- A tie point for the lead of a customer's gripper, on the side of a robot's nose.
- Mounting face: 60 × 11 mm, with an M3 thread, 6 deep, on its middle line, 15 mm from the centre.
- A washer, Ø7 and 1.5 thick, lies between face and part.
- Along one long edge of the face, the wrist's casting stands 1.5 mm proud of it; along the other, toward the tool, is the round nose, Ø63.
- A cable tie, 3.6 wide and 1 thick, goes round the part and the lead.
- The fitter chooses the direction in which the lead leaves.
- Pull on the lead: 20 N at most, in any direction.
- Cleanroom, wiped daily; 300 a year.

One screw is enough, and lets the fitter turn the tag to suit the lead. So it is a small tongue, 17 × 7 mm, with a 3.4 mm hole near one end and 13.5 mm from the hole to the tip.

The washer holds it 1.5 mm off the face, and the 1 mm tie slips through underneath, as long as the tongue points along the face or toward the tool. Toward the wrist, the casting closes the gap. The lead can run either way along the tongue, so the fitter still has the choice. The tongue's free length beyond the washer is 10 mm, ample for a 3.6 mm band.

With 20 N at the tip, bending at the washer's edge gives 20 × 10 / (7 × 1.5² / 6) = 76 MPa, well below the yield of stainless 304. That makes 1.5 mm sheet thick enough. It is laser cut and tumbled, so the edges don't cut the tie, and it needs no coating. On a smooth tongue only friction would hold the tie against a pull toward the tip, and that doesn't surely hold 20 N. So each long edge has a notch 1 mm deep and 4 mm wide, from 4.5 to 8.5 mm from the hole's centre, whose ends stop the 3.6 mm band. The tie must still be pulled tight, to stay in the notches. They leave 5 mm of width, and 20 × 9 / (5 × 1.5² / 6) = 96 MPa, still well below yield.

CAD program (build123d, mm):

```python
"""Cable tag. The origin is the hole's centre, on the washer; the tongue points to +x."""

import math
from functools import cache
from build123d import *

LEAD_IN = 0.5
PITCH = {3: 0.5, 4: 0.7, 5: 0.8, 6: 1, 8: 1.25, 12: 1}  # M12 x 1 is a fine thread
CLEARANCE = {3: 3.4, 4: 4.5, 5: 5.5, 6: 6.6, 8: 9}
BOTTOM_THICK = 1.5
NOTCH_AT, NOTCH_WIDTH, NOTCH_DEPTH = 6.5, 4, 1  # in each long edge, for a cable tie 3.6 wide
PAD_CORNER = 6.5
CENTRE = [(0, 0)]


def cut_section(cut):
    """Half the section of a round feature: (radius, height) from its top to its floor."""
    top, floor = cut.rise, -cut.depth
    if cut.kind == "ring":
        return [(cut.d[1] / 2, top), (cut.d[0] / 2, top), (cut.d[0] / 2, floor), (cut.d[1] / 2, floor)]
    r = cut.d / 2
    if cut.kind == "seat":
        return [(0, 0), (r + LEAD_IN, 0), (r, -LEAD_IN), (r, floor), (0, floor)]
    if cut.kind == "tap":
        core, end = (cut.d - PITCH[cut.d]) / 2, floor - 3 * PITCH[cut.d]
        return [(0, top), (r, top), (r, floor), (core, floor), (core, end), (0, end - core * math.tan(math.radians(20)))]
    return [(0, top), (r, top), (r, floor), (0, floor - 0.6 * r * (cut.kind == "dimple"))]


def machine(cuts):
    """Takes the features out of the part that is being built."""
    for cut in cuts:
        with Locations(cut.plane), Locations(*cut.spots):
            if cut.kind in ("face", "flat"):
                Box(*cut.d, cut.rise + 1, align=ON_PLANE, mode=Mode.SUBTRACT)
            elif cut.kind == "pad":
                add(block(*((-size / 2, size / 2) for size in cut.d), (0, cut.rise), PAD_CORNER), mode=Mode.SUBTRACT)
            else:
                add(revolved(tuple(cut_section(cut))), mode=Mode.SUBTRACT)


ON_PLANE = (Align.CENTER, Align.CENTER, Align.MIN)


def chamfered(profile):
    """A profile of (radius, z), where a third number is a chamfer at that corner."""
    points = []
    for before, (r, z, *size), after in zip([profile[-1], *profile], profile, [*profile[1:], profile[0]]):
        ways = [Vector(p[0] - r, p[1] - z).normalized() for p in (before, after)]
        points += [(r + way.X * size[0], z + way.Y * size[0]) for way in ways] if size else [(r, z)]
    return points


@cache
def revolved(profile):
    with BuildPart() as body:
        with BuildSketch(Plane.XZ):
            Polygon(*chamfered(profile), align=None)
        revolve(axis=Axis.Z)
    return body.part


def block(x, y, z, corner=0, along=Axis.Z):
    """A block between two values of each coordinate, with the edges along one axis rounded."""
    with BuildPart() as body:
        with Locations([(sum(x) / 2, sum(y) / 2, sum(z) / 2)]):
            Box(*(abs(b - a) for a, b in (x, y, z)))
        if corner:
            fillet(body.edges().filter_by(along) if along else body.edges(), corner)
    return body.part


def holes(spots, d):
    with Locations(*spots):
        Circle(d / 2, mode=Mode.SUBTRACT)


def tag_flat():
    with BuildSketch() as sketch:
        with Locations((5, 0)):
            RectangleRounded(17, 7, 1)
        with Locations((NOTCH_AT, -3.5), (NOTCH_AT, 3.5)):  # they keep the tie from sliding off the tip
            RectangleRounded(NOTCH_WIDTH, 2 * NOTCH_DEPTH, 0.2, mode=Mode.SUBTRACT)
        holes(CENTRE, CLEARANCE[3])
    return sketch.sketch


sketch = tag_flat()
thickness = BOTTOM_THICK
cuts = ()

with BuildPart() as piece:
    extrude(sketch, thickness)
    machine(cuts)

result = piece.part
```
